Design the plate that closes the underside of a bench grinder's hollow cast base and carries its run capacitor, 45 g. At the plate's level the inside of the base is 145.8 mm deep and 177.4 mm wide at the middle; its two ends are bowed to a radius of 896 mm, and its corners have a 2.5 mm radius. From the centre, four M4 foot screws pass through at 73 mm to each side and 59 mm front and back, and clamp the plate between rubber feet, 25 mm across and 11 mm high, and bosses, 8.5 mm across. The grinder, 9.9 kg, stands on these feet. Two posts of the base, 17 mm thick here, come down through it 75 mm to each side and end 0.5 mm above the bench until the bench bolts are tightened. The capacitor's strap takes two M4 screws on the centre line, 33 mm behind the centre and 13 mm in front. Grinding dust lies on the bench below. Yearly need: 50,000.

The plate keeps fingers and dust out, holds a light capacitor and passes the grinder's weight from the feet to the bosses. Each foot brings 9.9 x 9.81 / 4 = 24 N, about 5 mm outside the rim of its boss, which is 27 mm round. That bends the sheet with 24 x 5 / 27 = 4.4 N mm per mm, or 6 x 4.4 / 1² = 26 MPa at 1 mm. The bench bolts squeeze the feet further, until they have given 0.5 mm and the posts land. A hollow foot has about 400 mm² of rubber with a modulus of some 4 MPa, so it then presses with 4 x 400 x 0.5 / 11 = 73 N, weight included, and the sheet sees 26 x 73 / 24 = 79 MPa. Such steel yields at about 140 MPa or more, so 1 mm galvanised steel is enough and needs no paint. One stroke of a compound die pierces and blanks it flat, which keeps the holes true to the outline.

The outline follows the inside of the base with a 0.4 mm gap all round, including the bowed ends. That gives about 145 x 176.6 mm, which drops in without forcing and leaves little room for grit. The post holes are 18 mm, so each 17 mm post has 0.5 mm of air round it and the bench bolts' load bypasses the plate once the posts land on the bench. All six screw holes are 4.5 mm for M4; at the four feet this play takes up the scatter of the cast bosses.

The part in CadQuery (millimetres):

```python
"""Bottom plate."""

from math import cos, radians, sqrt, tan
import cadquery as cq

CLEAR_M4 = 4.5
BASE_W = 186
BASE_D = 154
BASE_Z = 8
BASE_WALL = 2.5
FACE_LEAN = 20
SIDE_LEAN = 22
SIDE_R = 900
BENCH_PITCH = 150
POST_HOLE = 18
FOOT_PITCH = (146, 118)
FOOT_H = 11
PLATE_T, PLATE_GAP, PLATE_ROUND = 1, 0.4, 2.5  # the bottom plate follows the inside of the skirt
CAP_Y = 10
STRAP_PITCH = 46


def tan_deg(angle):
    return tan(radians(angle))


FEET = [(x * FOOT_PITCH[0] / 2, y * FOOT_PITCH[1] / 2) for x in (-1, 1) for y in (-1, 1)]
BENCH_HOLES = [(x * BENCH_PITCH / 2, 0) for x in (-1, 1)]
STRAP_SCREWS = [(0, CAP_Y + y * STRAP_PITCH / 2) for y in (-1, 1)]
PLATE_TOP = FOOT_H + PLATE_T


def plate_plan():
    """The inside of the skirt at the top of the bottom plate, less the gap."""
    front, side = (BASE_WALL / cos(radians(lean)) + (PLATE_TOP - BASE_Z) * tan_deg(lean) + PLATE_GAP for lean in (FACE_LEAN, SIDE_LEAN))
    x_mid = BASE_W / 2 - side
    y = BASE_D / 2 - front
    x = BASE_W / 2 - SIDE_R + sqrt((SIDE_R - side) ** 2 - y**2)
    return (
        cq.Workplane("XY")
        .moveTo(-x, -y)
        .lineTo(x, -y)
        .threePointArc((x_mid, 0), (x, y))
        .lineTo(-x, y)
        .threePointArc((-x_mid, 0), (-x, -y))
        .close()
    )


plate = (
    plate_plan()
    .extrude(PLATE_T)
    .edges("|Z")
    .fillet(PLATE_ROUND)
    .faces(">Z")
    .workplane(origin=(0, 0, 0))
    .pushPoints(FEET)
    .hole(CLEAR_M4)
    .pushPoints(BENCH_HOLES)
    .hole(POST_HOLE)
    .pushPoints(STRAP_SCREWS)
    .hole(CLEAR_M4)
)

result = plate
```
